- Frame of a benchtop pump. It carries drive, electrics and controls; a separate cover closes top and sides.
- Datum: x = 0 mid-width, y = 0 where the pump head seats (+y rearward), z = 0 the bench.
- Drive, about 3 kg, 1.27 N m reaction, running at 60 Hz: stands on z = 9.5, with M4 screws from below at x 17 and 87, y 65 and 145. A 35 mm nose at x 52, z 46.5 ends at y 6. Four 12 mm posts at x 20 and 84, z 34.5 and 75.5 reach y −1.5.
- Cover: inside width 225.6, top z 171.8, rear y 236.8. M4 screws at x ±103, y 60 and 160 from below, and x ±80, z 159 behind.
- Controls, read seated or standing: two M12 bushes, one 9.5 mm.
- Circuit board: M3, 108 × 78. Choke: M4, 80 apart.
- Rear: M12 fuse holder, M16 gland, M4 earth.
- Four rubber feet, 8 mm high, under the floor: M4 screws from below at x ±73, y 26 and 212.
- Stay, a flat strip that ties the front top lip to the back one from beneath: M4 studs at x 0, y 57 and 226.8.
- About 70 W of heat; no opening may admit a 12 mm finger.
- 2,000 a year.

One strip of 1.5 mm DC01 steel, turret punched, folded and powder coated, makes the floor, front, sloping control strip, back and two top lips. The sides stay open, so the drive can come in sideways and then push its posts forward through the panel.

The strip leans at 45°, which suits both a seated and a standing user. The front wall stands at y = 6, flush with the nose. Holes of 14 mm round the posts and 40 mm round the nose leave 1 to 2.5 mm, so the drive is located by its floor screws alone.

Two beads, 5 mm deep and about 200 mm long, stiffen the floor under and beside the drive against its 60 Hz. They are pressed outward, as are the four louvres, so all forming is on one side.

The louvres open 4 mm, downward, and nine 4 mm slots in the back let the warm air out; neither admits a finger. Width is 222.5 mm, 1.5 mm clear of the cover on each side.

The model, in build123d:

```python
"""Chassis."""

from math import cos, radians, sin, tan
from build123d import *

CASE_D = 238
COVER_T, CHASSIS_T, BEND_R = 1.2, 1.5, 1.5
KNEE_Z = 129
SLOPE = 45
CHASSIS_W, FRONT_Y = 222.5, 6
BACK_Y, LIP_Z, LIP_W = CASE_D - COVER_T, 170, 18  # back wall and top lips
STAY_IN = 10
REAR_SCREWS = [(-80, 159), (80, 159)]
FOOT_H = 8
FLOOR_Z = FOOT_H + CHASSIS_T
FEET = [(x, y) for x in (-73, 73) for y in (26, 212)]
COVER_SCREWS = [(x, y) for x in (-103, 103) for y in (60, 160)]  # from below; they also carry the floor's edge beside the drive
BEADS, BEAD_L, BEAD_W, BEAD_H = [(x, 122) for x in (0, 34)], 190, 6, 5  # beads stiffen the floor, so that the drive rocks only above the motor's 60 Hz
LOUVRE_L, LOUVRE_W, LOUVRE_H = 72, 16, 5.5  # straight slopes of the turret's louvre tool
LOUVRE_X, LOUVRE_Z, LOUVRE_PITCH, LOUVRES = -48, 42, 22, 4
VENT_L, VENT_W = 50, 4
VENTS = [(x, 125) for x in range(32, 97, 8)]  # in the back
FUSE_AT, GLAND_AT, EARTH_AT = (50, 75), (80, 45), (45, 40)  # in the back
M4 = 4
M4_CLEAR = 4.5
CLINCH_HOLE = 5.4
STANDOFF_D = 4.2
CONTROL_UP, TOGGLE_X, KNOB_X, LAMP_X = 29.5, -88.5, -33, 22.5
BUSH_M12, POT_BUSH, GLAND_D, PANEL_PLAY = 12, 9.5, 16, 0.3
TICK_L, TICK_W, TICK_DEPTH = 5, 0.6, 0.2
POT_TRACK = 240
TICKS = [(KNOB_X, 15.5, 90 + POT_TRACK * k / 10) for k in range(-5, 6)] + [(TOGGLE_X, 13, 270 + 35 * k) for k in (-1, 0, 1)]  # centre, radius, angle
KEY_D, TOGGLE_KEY_R, POT_KEY_R, FUSE_KEY_R = 2.5, 6, 10.5, 5.8  # pegs that keep toggle, potentiometer and fuse holder from turning
AXIS_X, AXIS_Z = 52, 46.5
POSTS = [(x, y) for x in (-32, 32) for y in (-12, 29)]
POST_HOLE = 14
NOSE_HOLE = 40
BOX_Y = 45
BRACKET_SCREWS = [(x, y) for x in (-35, 35) for y in (20, 100)]
BOARD_X = -46
BOARD_Z = 107
BOARD_SCREWS = [(x, y) for x in (-39, 39) for y in (-54, 54)]
CHOKE_AT = (-55, 135)
CHOKE_STUDS = [(-40, 0), (40, 0)]
STRIP = Plane((0, FRONT_Y, KNEE_Z), (1, 0, 0), (0, -sin(radians(SLOPE)), cos(radians(SLOPE)))).shift_origin(
    (0, FRONT_Y + CONTROL_UP * cos(radians(SLOPE)), KNEE_Z + CONTROL_UP * sin(radians(SLOPE))))
FRONT, BACK = Plane.XZ.offset(-FRONT_Y), Plane.XZ.offset(-BACK_Y)


def folded(outside, thickness):
    """The section of a bent sheet, from the corners of its outer face."""
    with BuildSketch() as section:
        with BuildLine():
            FilletPolyline(*outside, radius=BEND_R + thickness)
            offset(amount=thickness, side=Side.LEFT)
        make_face()
    return section.sketch


BROW_Y = FRONT_Y + (LIP_Z - KNEE_Z) / tan(radians(SLOPE))
CHASSIS_SECTION = [(BROW_Y + LIP_W, LIP_Z), (BROW_Y, LIP_Z), (FRONT_Y, KNEE_Z), (FRONT_Y, FOOT_H),
                   (BACK_Y, FOOT_H), (BACK_Y, LIP_Z), (BACK_Y - LIP_W, LIP_Z)]
STAY_STUDS = [(0, BROW_Y + STAY_IN), (0, BACK_Y - STAY_IN)]
STANDOFFS = [(BOARD_X + y, BOARD_Z - x) for x, y in BOARD_SCREWS]
FLOOR_HOLES = {CLINCH_HOLE: FEET + COVER_SCREWS,
               M4: [(CHOKE_AT[0] + x, CHOKE_AT[1] + y) for x, y in CHOKE_STUDS],
               M4_CLEAR: [(AXIS_X + x, BOX_Y + y) for x, y in BRACKET_SCREWS]}
FRONT_HOLES = {POST_HOLE: [(AXIS_X + x, AXIS_Z + z) for x, z in POSTS], NOSE_HOLE: [(AXIS_X, AXIS_Z)]}
STRIP_HOLES = {KEY_D + PANEL_PLAY: [(KNOB_X, -POT_KEY_R), (TOGGLE_X, TOGGLE_KEY_R)], BUSH_M12 + PANEL_PLAY: [(TOGGLE_X, 0), (LAMP_X, 0)],
               POT_BUSH + PANEL_PLAY: [(KNOB_X, 0)]}
BACK_HOLES = {KEY_D + PANEL_PLAY: [(FUSE_AT[0] + FUSE_KEY_R, FUSE_AT[1])], BUSH_M12 + PANEL_PLAY: [FUSE_AT], GLAND_D + PANEL_PLAY: [GLAND_AT],
              M4: [EARTH_AT], CLINCH_HOLE: REAR_SCREWS, STANDOFF_D: STANDOFFS}


def louvre_hood():
    """The room under a louvre's outer face; it is open toward -Y."""
    with BuildPart() as hood:
        with BuildSketch(Plane.XZ.offset(LOUVRE_W / 2)):
            Trapezoid(LOUVRE_L, LOUVRE_H, 45, align=(Align.CENTER, Align.MIN))
        extrude(amount=-LOUVRE_W)
        split(bisect_by=Plane((0, LOUVRE_W / 2, 0), z_dir=(0, LOUVRE_H, LOUVRE_W)), keep=Keep.BOTTOM)
    return hood.part


def floor_bead():
    """Sunk below z = 0, with walls at 45 degrees."""
    with BuildPart() as bead:
        with BuildSketch():
            RectangleRounded(BEAD_W + 2 * BEAD_H, BEAD_L + 2 * BEAD_H, BEAD_H + BEAD_W / 3)
        extrude(amount=-BEAD_H, taper=45)
    return bead.part


hood, bead = louvre_hood(), floor_bead()
with BuildPart() as chassis:
    with BuildSketch(Plane.YZ):
        add(folded(CHASSIS_SECTION, CHASSIS_T))
    extrude(amount=CHASSIS_W / 2, both=True)
    for face, holes in ((Plane.XY.offset(FLOOR_Z), FLOOR_HOLES), (FRONT, FRONT_HOLES), (STRIP, STRIP_HOLES), (BACK.offset(CHASSIS_T), BACK_HOLES),
                        (Plane.XY.offset(LIP_Z), {M4: STAY_STUDS})):
        with BuildSketch(face):
            for d, places in holes.items():
                with Locations(*places):
                    Circle(d / 2)
        extrude(amount=-CHASSIS_T, mode=Mode.SUBTRACT)
    with BuildSketch(BACK):
        with Locations(*VENTS):
            SlotOverall(VENT_L, VENT_W, rotation=90)
    extrude(amount=CHASSIS_T, mode=Mode.SUBTRACT)
    for depth, mode in ((0, Mode.ADD), (CHASSIS_T, Mode.SUBTRACT)):
        with Locations(FRONT.offset(-depth)), Locations(*[(LOUVRE_X, LOUVRE_Z + k * LOUVRE_PITCH) for k in range(LOUVRES)]):
            add(hood, mode=mode)
        with Locations(*[(x, y, FOOT_H + depth) for x, y in BEADS]):
            add(bead, mode=mode)
    with BuildSketch(STRIP):  # speed scale and switch positions
        for x, r, angle in TICKS:
            with Locations((x, 0)), PolarLocations(r, 1, angle):
                Rectangle(TICK_L, TICK_W)
    extrude(amount=-TICK_DEPTH, mode=Mode.SUBTRACT)

result = chassis.part
```
